We need the piece that holds a swivel castor under a small indoor tractor. The castor is 70 mm high, with a 60 mm square top plate and four M6 holes 48 mm apart. Its wheel is 50 mm across with 23 mm of trail, and it swings through a 100 mm hole in the chassis floor.

Take the swivel axis and the floor sheet's upper face as datum. The castor's top plate must sit 42 mm above that face. On the front two castors, a 16 mm square guide bar lies fore and aft alongside, from 25 to 65 mm ahead of the axis, its near face 32 mm to the side and its middle 30 mm up; it needs something there to be welded to.

Worst load is 800 N upward, when someone steps on the tractor's coupling and tips it onto two castors. We build 400 a year. The castor must be replaceable from below.

The castor needs a raised seat over a hole, so the bracket is a hat: a flat top on two legs. It is laser-cut from 4 mm S235, folded twice and welded to the floor, which needs no tool.

The legs stand 104 mm apart inside, so they land 2 mm outside the 100 mm hole and the wheel can swing right round. The top's underside is 42 mm above the floor sheet.

The width is 64 mm. That covers the 60 mm plate, and brings the front leg's edge exactly to the guide bar's face for its weld.

As a beam of 108 mm span, the top sees 800 × 108 / 4 = 21.6 N m. Its section modulus is 64 × 4² / 6 = 171 mm³, so the stress is 126 MPa, about half of yield.

Four 6.6 mm holes take M6 screws from below, into nuts welded on top.

The model, in FreeCAD:

```python
"""Castor bracket. The z axis is the swivel axis, and z counts from the ground: the floor sheet's upper face is at z = 28."""

import FreeCAD as App
import Part
from FreeCAD import Vector

SIDES = (1, -1)  # left, right
SHEET = 3
STOUT = 4
CLEAR = {3: 3.4, 4: 4.5, 5: 5.5, 6: 6.6, 8: 9}  # ISO 273 clearance holes
GROUND = 25
FLOOR_Z = GROUND + SHEET
CASTOR_H = 70
CASTOR_PITCH = 48
HAT_L, HAT_W = 112, 64


def corners(centre, w, h):
    return [(centre[0] + a * w / 2, centre[1] + b * h / 2) for a in SIDES for b in SIDES]


def both_sides(points):
    """An outline that is symmetric in its first coordinate, from one half."""
    return points + [(-a, b) for a, b in reversed(points)]


def fillet_bends(shape, z, radius):
    """Round the two full-width edges at height z."""
    edges = [e for e in shape.Edges if abs(e.CenterOfMass.z - z) < 1e-4 and abs(e.Length - HAT_W) < 1e-4]
    return shape.makeFillet(radius, edges)


def holes(shape, z, centres, d, reach=10):
    """Holes that reach both ways from height z."""
    return shape.cut([Part.makeCylinder(d / 2, 2 * reach, Vector(x, y, z - reach)) for x, y in centres])


top = CASTOR_H + STOUT
outline = both_sides([
    (HAT_L / 2 - STOUT, CASTOR_H),
    (HAT_L / 2 - STOUT, FLOOR_Z),
    (HAT_L / 2, FLOOR_Z),
    (HAT_L / 2, top),
])
points = [Vector(x, -HAT_W / 2, z) for x, z in outline]
hat = Part.Face(Part.makePolygon(points + points[:1])).extrude(Vector(0, HAT_W, 0))
hat = fillet_bends(hat, CASTOR_H, STOUT)
hat = fillet_bends(hat, top, 2 * STOUT)
hat = holes(hat, top, corners((0, 0), CASTOR_PITCH, CASTOR_PITCH), CLEAR[6])

result = hat
Part.show(result)
```
